This piece closes the end of a load beam on a pallet shuttle and carries a rubber buffer.

- x from the shuttle's centre, y from mid-length, z from its underside.
- The beam is 5 mm steel sheet and ends at y −480. Its outer face runs through (x,z) (448,103) (507,137) (507,202) (372,202) (356,191) (304,191), with 10 mm outside bends.
- The body's side wall stands at x 445, below z 186.
- The body's rim, at z 186, has an M5 thread at x 332, y −517.
- The buffer has a 50 mm base, seated at y −501, and an M10 stud at x 477, z 156.
- Worst bump: 1,750 kg at 0.7 m/s, shared by two buffers, so about 215 J each.
- Nothing may rise above z 202 or pass y −536.
- 800 a year, indoors, hard use.

The beam's folded section has to close in three directions at once. Sheet would need several small pieces and seams there, so I cast it in steel by lost wax and weld it on. The wall is 5 mm, the same as the beam, and the outer edges have 10 mm radii that carry on the beam's bends. The seam can then be ground flush.

The buffer's base bears on the end face, so a bump pushes on the casting and not on the thread. The 10 mm edge radii leave the base's rim unsupported over the last 5 mm on the outer side and 3.5 mm toward the sloping underside; over nine tenths of the base still bears. Behind the face a 20 mm boss brings the thickness to 12 mm for the M10 thread. How the 5 mm face stands up to 215 J is to be tested.

A 5 mm flange runs in over the body's rim to y −528, with a 5.5 mm hole for the M5 screw. The top slopes down at 45° over the last 17 mm. Both holes are made in a jig after casting.

The part in CadQuery (millimetres):

```python
"""Trailing cap."""

import math
import cadquery as cq

TUB_X = 445
RIM_Z = 186
END_Y = 536
BEAM_T, BEAM_TOP, BEAM_Y = 5, 202, 480
FLANGE_TOP = RIM_Z + BEAM_T
FLANGE_X, FLANK_FOOT_X, FLANK_TOP_X, SKIRT_X = 304, 356, 372, 507
SKIRT_Z, SKIRT_TURN, SKIRT_END_X = 137, 30, 448
CAP_SLOPE_Y, CAP_FACE_Y, CAP_FLANGE_Y, CAP_TAB_X, CAP_TAB_Y = 484, 501, 524, 352, 528
CAP_SCREW = (332, 517)
BUFFER_X = 477
BUFFER_Z = 156
BOSS_L = 12
AXLE_Y = 350
CLEARANCE = {3: 3.4, 4: 4.5, 5: 5.5, 6: 6.6, 8: 9}

TURN = math.radians(SKIRT_TURN)


def cap_body(inset):
    """The beam's end as a solid, so far inside its outer faces; it runs on into the beam and down into the tub."""
    radius = 2 * BEAM_T
    far_x, far_z = 2 * FLANK_FOOT_X - FLANK_TOP_X, 2 * FLANGE_TOP - BEAM_TOP
    skirt_x = 2 * SKIRT_END_X - SKIRT_X
    skirt_z = SKIRT_Z - (SKIRT_X - skirt_x) * math.tan(TURN)
    end = (
        cq.Workplane("YZ")
        .polyline([
            (CAP_FACE_Y, 0),
            (CAP_FACE_Y, BEAM_TOP - CAP_FACE_Y + CAP_SLOPE_Y),
            (CAP_SLOPE_Y, BEAM_TOP),
            (AXLE_Y, BEAM_TOP),
            (AXLE_Y, 0),
        ])
        .close()
        .offset2D(-radius)
        .extrude(SKIRT_X)
    )
    core = (
        cq.Workplane("XZ", origin=(0, CAP_FACE_Y, 0))
        .polyline([
            (skirt_x, skirt_z),
            (SKIRT_X, SKIRT_Z),
            (SKIRT_X, BEAM_TOP),
            (FLANK_TOP_X, BEAM_TOP),
            (far_x, far_z),
            (far_x, skirt_z),
        ])
        .close()
        .offset2D(-radius)
        .extrude(CAP_FACE_Y - AXLE_Y)
        .intersect(end)
        .solids()
    )
    # growing the core rounds all its edges
    return core.shell(radius - inset).union(core)


def beam_cap():
    """The blended end of a beam, with the buffer's boss: an investment casting, welded on and ground flush."""
    flange = (
        cq.Workplane("XY", origin=(0, 0, RIM_Z))
        .moveTo(FLANGE_X, BEAM_Y)
        .lineTo(TUB_X, BEAM_Y)
        .lineTo(TUB_X, CAP_FLANGE_Y - 3)
        .tangentArcPoint((TUB_X - 3, CAP_FLANGE_Y), relative=False)
        .lineTo(CAP_TAB_X, CAP_FLANGE_Y)
        .lineTo(CAP_TAB_X, CAP_TAB_Y - 2)
        .tangentArcPoint((CAP_TAB_X - 2, CAP_TAB_Y), relative=False)
        .lineTo(FLANGE_X + 3, CAP_TAB_Y)
        .tangentArcPoint((FLANGE_X, CAP_TAB_Y - 3), relative=False)
        .close()
        .extrude(BEAM_T)
    )
    boss = (
        cq.Workplane("XZ", origin=(BUFFER_X, CAP_FACE_Y - BEAM_T, BUFFER_Z))
        .circle(20 / 2)
        .extrude(BOSS_L - BEAM_T)
    )
    buffer_hole = (
        cq.Workplane("XZ", origin=(BUFFER_X, CAP_FACE_Y, BUFFER_Z))
        .circle(10 / 2)
        .extrude(BOSS_L)
    )
    screw_hole = (
        cq.Workplane("XY", origin=(*CAP_SCREW, RIM_Z))
        .circle(CLEARANCE[5] / 2)
        .extrude(BEAM_T)
    )
    return (
        cap_body(0)
        .union(flange)
        .cut(cap_body(BEAM_T))
        .cut(cq.Workplane("XY").box(TUB_X + 1, END_Y, RIM_Z, centered=False))
        .cut(cq.Workplane("XY").box(SKIRT_X + 1, BEAM_Y, BEAM_TOP + 1, centered=False))
        .union(boss)
        .cut(buffer_hole)
        .cut(screw_hole)
    )


result = beam_cap().mirror("XZ")
```
